- The hub passes a holding brake's torque, up to 4.6 N m, from a friction disc to a motor shaft.
- Datum: the shaft's 18.8 mm shoulder, against which the hub is pushed.
- Shaft seat: 17.02 mm in diameter and 11 mm long from the shoulder. A key 4 mm wide and 10 mm long, with round ends, stands up to 10.0 mm from the axis.
- Friction disc: phenolic, and must slide freely along the hub. Its spline has module 1.5, 18 teeth and 30° pressure angle, from 25.7 to 29.25 mm in diameter, with tooth spaces 0.12 mm wider than half the pitch. It lies 3.7 to 11.7 mm from the shoulder, where the 1.1 mm nearest the shoulder are a lead-in bevel, and is fitted from the far end.
- A flat steel armature with a 19 mm bore starts 12.2 mm from the shoulder; don't touch it.
- Dry, up to about 100 °C; 10,000 a year.

Spline, keyway and lead-in all run along one axis, so a press can form them together. Sintered steel avoids cutting 18 teeth on 10,000 hubs a year. Only the bore is ground, to 17.00 mm. The interference of 0.02 mm is kept small because the material is brittle.

The hub is 11 mm long, which fills the seat and stops 1.2 mm short of the armature. About 5.5 mm of full spline engages the disc. The teeth run from 24.75 to 28.5 mm in diameter, so tips and roots stay clear and only the flanks carry.

The keyway is 4.04 mm wide and reaches 10.3 mm from the axis, 0.3 mm above the key. Nearly 1.9 mm of metal remains under the tooth roots. At 4.6 N m the key's flank sees 4,600/8.5 = 540 N on about 9 mm², some 60 MPa.

A bevel at the free end guides the disc on. One in the bore clears the corner at the shoulder.

CAD program (build123d, mm):

```python
"""Brake hub. Its free end is on z = 0, and the shaft's shoulder on z = 11."""

import math
from build123d import *

SPLINE_MODULE = 1.5
SPLINE_TEETH = 18
SPLINE_ANGLE = 30
HUB_SPLINE = (24.75, 28.5)
HUB_BORE = 17
HUB_H = 11
HUB_CHAMFER = 0.5
HUB_KEY = (4, 10, 2.5)  # DIN 6885 A 4 x 4: width, length, depth in the shaft
DOWN = (Align.CENTER, Align.CENTER, Align.MAX)


def polar(r, degrees):
    return r * math.cos(math.radians(degrees)), r * math.sin(math.radians(degrees))


def half_section(*points):
    """A profile of (radius, height) points, to revolve about z."""
    with BuildSketch(Plane.XZ) as section:
        with BuildLine():
            Polyline(*points, close=True)
        make_face()
    return section.sketch


def spline(minor, major, play=0):
    """The section of the hub's involute spline, or with play of the hole that takes it."""
    pitch = SPLINE_MODULE * SPLINE_TEETH / 2

    def flank(r, side):
        involute = [math.tan(a) - a for a in (math.acos(pitch * math.cos(math.radians(SPLINE_ANGLE)) / radius) for radius in (pitch, r))]
        return polar(r, side * math.degrees((math.pi * SPLINE_MODULE / 2 + play) / (2 * pitch) + involute[0] - involute[1]))

    with BuildSketch() as tooth:
        with BuildLine():
            left, right = (ThreePointArc(*[flank(r, side) for r in (minor / 2 - 0.2, pitch, major / 2)]) for side in (1, -1))
            Line(left @ 0, right @ 0)
            ThreePointArc(left @ 1, (major / 2, 0), right @ 1)
        make_face()
    with BuildSketch() as section:
        Circle(minor / 2)
        with PolarLocations(0, SPLINE_TEETH):
            add(tooth.sketch)
    return section.sketch


def hub_bore(d):
    with BuildSketch() as bore:
        Circle(d / 2)
        Rectangle(HUB_BORE / 2 + 1.8, HUB_KEY[0] + 0.04, align=(Align.MIN, Align.CENTER))
    return bore.sketch


bore = HUB_BORE

minor, major = HUB_SPLINE
with BuildPart() as hub:
    extrude(spline(minor, major), amount=HUB_H)
    revolve(half_section((minor / 2 + 0.2, 0), (major / 2 + 0.1, 0), (major / 2 + 0.1, 0.8)), Axis.Z, mode=Mode.SUBTRACT)  # lead-in for the disc
    extrude(hub_bore(bore), amount=HUB_H, mode=Mode.SUBTRACT)
    with Locations((0, 0, HUB_H)):
        Cone(HUB_BORE / 2 + 0.1, HUB_BORE / 2 + HUB_CHAMFER, HUB_CHAMFER, align=DOWN, mode=Mode.SUBTRACT)  # clears the corner of the shaft's shoulder

result = hub.part
```
